The lid covers a mower's control box, 600 mm wide and 172.5 mm from front to rear face, and lies on those two walls; the datum is mid-width at the front face, y rearwards. M5 screws hold it from the sides at y = 25.5 and 158.5, 17.5 mm below the seat, in nuts whose heads stand 1 mm proud. It carries a breaker at (-105, 88.5), nose 36 x 45 with M4 screws 62 mm apart along y; a switch at (-45, 100.5) for a 22.3 mm hole; and a voltmeter at (48, 96.5), 52 x 32. Two fans in the box, at x = 232 and -232, each draw up to 135 m³/h in through it; it is used in dust but not in rain, 200 a year.

A cover with switchgear needs to be stiff but light to lift: DC01 sheet of 1.52 mm, laser-cut, with a 28 mm skirt folded down on all four sides. Small square reliefs keep the folds from tearing at the corners.

The side skirts stand 1.25 mm off the box, which clears the nuts' heads by 0.25. Front and rear have 2 mm, so the bends don't ride on the walls and the lid lies flat. The side holes are 6.5 mm for M5, to take up tolerance.

Air enters over each fan through four rings of curved slots, 8 mm wide with 4 mm webs. They open about 61 cm² a side, so 135 m³/h passes at 6 m/s. Since the machine stays out of the rain, the slots can face upwards. But alone, slots 8 mm wide would let the fans draw dust and cuttings into the box, so a bought 120 mm fan filter with washable foam lies on each grille. M4 screws with lock nuts hold it, in four 4.5 mm holes on a 105 mm square about the grille's centre. The foam takes some of the 135 m³/h, and more as it clogs, so it has to be washed regularly. The cut-outs for breaker and voltmeter have 0.6 and 0.2 mm of play over the units.

The model, in build123d:

```python
"""Lid, drawn where it sits on the machine: the brief's datum is at y = 777.48 and the seat at z = 554.48; x points to the machine's left, z up."""

import math
from build123d import *

SIDES = (1, -1)  # left, right
CUT = Mode.SUBTRACT
COVER_T = 1.52
GUARD_T = 1.9
SKIN_T = 3.04
BEAM_T = 3.42
PLATE_T = 4.76
BEND_R = {COVER_T: 1.6, GUARD_T: 2, SKIN_T: 3.2, BEAM_T: 3.5, PLATE_T: 5}
EDGE_BREAK, SMALL_HOLE = 0.3, 12  # sheet that is too large to tumble has its cut edges brushed to a chamfer; in smaller holes only the burr is taken off
WALL_X = 300
FRAME_L = 950
BOX_FRONT = 779
LID_Z = 556
LID_SKIRT = 28
PANEL_Y, LID_UNDER = BOX_FRONT - COVER_T, LID_Z - COVER_T
LID_PLAY = 0.25
LID_END_PLAY = 2
RIVET_NUT_HEAD = 1
LID_X = WALL_X + RIVET_NUT_HEAD + LID_PLAY
LID_SCREWS = [(803, 537), (936, 537)]
VENT_X, VENT_Y, VENT_RADII, VENT_SLOT = 232, 865, (16, 28, 40, 52), 8
FILTER_PITCH = 105  # the screws of the 120 mm fan filter that lies on each grille
BREAKER_AT, SELECTOR_AT, METER_AT = (-105, 866), (-45, 878), (48, 874)
BREAKER_NOSE, BREAKER_SCREWS, METER_CUT, PANEL_HOLE = (36, 45), 62, (52, 32), 22.3


def polar(r, angle, centre=(0, 0)):
    return centre[0] + r * math.cos(math.radians(angle)), centre[1] + r * math.sin(math.radians(angle))


def pair(centre, spacing):
    return [(centre[0] + s * spacing / 2, centre[1]) for s in SIDES]


def outline(*corners):
    """A face through corners (u, v), or (u, v, radius) where they are rounded."""
    with BuildSketch() as face:
        Polygon(*[c[:2] for c in corners], align=None)
        for u, v, radius in (c for c in corners if len(c) == 3):
            fillet(face.vertices().sort_by_distance((u, v, 0))[0], radius)
    return face.sketch


def folded(points, t, r=None):
    """The section of a bent sheet: one face runs through points, and the metal lies to its left."""
    r = r or BEND_R[t]
    ways = [(Vector(b) - Vector(a)).normalized() for a, b in zip(points, points[1:])]
    near, far = [], []
    for p, a, b in zip(points, [ways[0], *ways], [*ways, ways[-1]]):
        mitre = Vector(-a.Y - b.Y, a.X + b.X) * (t / (1 + a.dot(b)))
        turn = a.cross(b).Z
        radii = [(), ()] if abs(turn) < 1e-6 else [(r + t,), (r,)] if turn > 0 else [(r,), (r + t,)]
        near.append((*p, *radii[0]))
        far.append((p[0] + mitre.X, p[1] + mitre.Y, *radii[1]))
    return outline(*near, *far[::-1])


def edge_flange(plane, a, b, t, high):
    """Adds a square flange where the plate on plane ends at the edge a to b, with the plate to its left. high is over the outside; negative folds down."""
    reach = BEND_R[t] + t
    section = folded([(-1, 0), (reach, 0), (reach, high)] if high > 0 else [(reach, t + high), (reach, t), (-1, t)], t)
    start, end = plane.from_local_coords(a), plane.from_local_coords(b)
    way = (end - start).normalized()
    across_edge = Plane(origin=start, x_dir=way.cross(plane.z_dir), z_dir=-way)
    add(Solid.extrude(across_edge * section.face(), end - start))


def break_edges(sheet, t, size):
    """Chamfers the cut edges on both faces of the sheet that is being built; size 0 leaves it as the laser cuts it."""
    if not size:
        return
    normals = {}
    for face in sheet.faces():
        for edge in face.edges():
            normals.setdefault(edge, []).append(face.normal_at(edge @ 0.5))
    sharp = [edge for edge, both in normals.items() if both[0].dot(both[-1]) < 0.9]
    across = sheet.edges().filter_by(GeomType.LINE).filter_by(lambda edge: abs(edge.length - t) < 0.001)
    holes = sheet.edges().filter_by(GeomType.CIRCLE).filter_by(lambda edge: edge.is_closed and 2 * edge.radius < SMALL_HOLE)
    chamfer([edge for edge in sharp if edge not in across + holes], size)


def pierce(plane, points, d, depth=2 * FRAME_L):
    """Round holes at points of a plane, depth to each side of it."""
    add([Solid.make_cylinder(d / 2, 2 * depth, plane.shift_origin(plane.from_local_coords(p)).offset(-depth)) for p in points], mode=CUT)


def grille(centre, mode=Mode.ADD):
    for radius in VENT_RADII:
        half = 45 - math.degrees((VENT_SLOT / 2 + 2) / radius)
        for middle in range(0, 360, 90):
            SlotArc(Edge.make_three_point_arc(*[polar(radius, middle + k * half, centre) for k in (-1, 0, 1)]), VENT_SLOT, mode=mode)


edge = EDGE_BREAK

plane, r = Plane.XY.offset(LID_UNDER), BEND_R[COVER_T]
x, y0, y1 = LID_X - r, PANEL_Y - LID_END_PLAY + r, FRAME_L + LID_END_PLAY - r
corners = [Vector(-x, y0), Vector(x, y0), Vector(x, y1), Vector(-x, y1)]
with BuildPart() as lid:
    with BuildSketch(plane):
        Polygon(*corners, align=None)
        with Locations(*corners):
            Rectangle(3, 3, mode=CUT)  # corner reliefs
        for centre in pair((0, VENT_Y), 2 * VENT_X):
            grille(centre, CUT)
            with Locations(centre):
                with GridLocations(FILTER_PITCH, FILTER_PITCH, 2, 2):
                    Circle(2.25, mode=CUT)
        with Locations(BREAKER_AT):
            Rectangle(BREAKER_NOSE[0] + 0.6, BREAKER_NOSE[1] + 0.6, mode=CUT)
            with GridLocations(0, BREAKER_SCREWS, 1, 2):
                Circle(2.25, mode=CUT)
        with Locations(SELECTOR_AT):
            Circle(PANEL_HOLE / 2, mode=CUT)
        with Locations(METER_AT):
            Rectangle(METER_CUT[0] + 0.2, METER_CUT[1] + 0.2, mode=CUT)
    extrude(amount=COVER_T)
    for a, b in zip(corners, corners[1:] + corners[:1]):
        relief = (b - a).normalized() * 1.5
        edge_flange(plane, a + relief, b - relief, COVER_T, -LID_SKIRT)
    pierce(Plane.YZ, LID_SCREWS, 6.5)
    break_edges(lid, COVER_T, edge)

result = lid.part
```
